- Ends the upward stroke of a ball nut, so that the springs above it cannot be squeezed hard at the top of travel.
- Datum: underside of the beam that holds the screw's upper bearings.
- The nut's top face must stop 53 mm below the datum. That face is 12.4 mm across inside its chamfer, with an 8.2 mm bore.
- The beam has a 13 mm bore on the screw's axis, free for 2.8 mm above the datum; a bearing shim lies beyond.
- The 8 mm screw turns inside this part.
- A slider with a 12.5 mm hole travels over it, and its top face comes to 2 mm below the datum.
- Push: at most 760 N, when the drive's current trip acts.
- Some grease, no dirt. 200 a year.

The stop has to fill the space between an 8 mm screw and a 12.5 mm hole and touch neither, so it is a thin tube: 8.6 mm inside and 11.8 mm outside. That leaves 0.3 mm to the screw and 0.35 mm to the slider.

Its section is π/4 × (11.8² - 8.6²) = 51 mm², so 760 N press it with 15 MPa. Acetal bears that, and it neither scores the screw nor dents the nut if they touch. It is turned and drilled from rod.

A 16 mm flange, 1.5 mm thick, takes the push on the beam's underside and stays 0.5 mm clear of the slider. Above it, a spigot enters the 13 mm bore with 0.06 mm of interference. It is 2.5 mm long, so it ends 0.3 mm short of the bearing shim. No screw is needed, because the nut only ever pushes the stop home.

The model, in FreeCAD:

```python
"""Nut stop. z points up the screw; the datum, the beam's underside, lies at z = 149."""

import FreeCAD as App
import Part
from FreeCAD import Vector

PRESS = 0.03
NUT_L = 12
BEAM_Y = (149, 164)
ROD_L = 55
CARRIER_T = 9
NUT_STOP, TOP_SQUEEZE = (8.6, 11.8, 16, 1.5), 1  # bore, tube and flange; how far the nut can still press the springs with the slider at the top of its travel
SLIDER_TOP = 142.5
THRUST_LIP = 13


def turned(*profile):
    """Revolves a profile of (radius, z) about z."""
    points = [Vector(r, 0, z) for r, z in profile]
    face = Part.Face(Part.makePolygon(points + points[:1]))
    return face.revolve(Vector(0, 0, 0), Vector(0, 0, 1), 360)


NUT_END = SLIDER_TOP - ROD_L - CARRIER_T / 2 + NUT_L + TOP_SQUEEZE

(inside, tube, flange, t), low, j = NUT_STOP, BEAM_Y[0], (THRUST_LIP + 2 * PRESS) / 2
# ends the nut's stroke, so that the springs unload as the slider nears the top of its travel
stop = turned((inside / 2, NUT_END), (tube / 2 - 0.3, NUT_END), (tube / 2, NUT_END + 0.3), (tube / 2, low - t), (flange / 2, low - t), (flange / 2, low),
              (j, low), (j, low + 2.1), (j - 0.4, low + 2.5), (inside / 2, low + 2.5))

result = stop
Part.show(result)
```
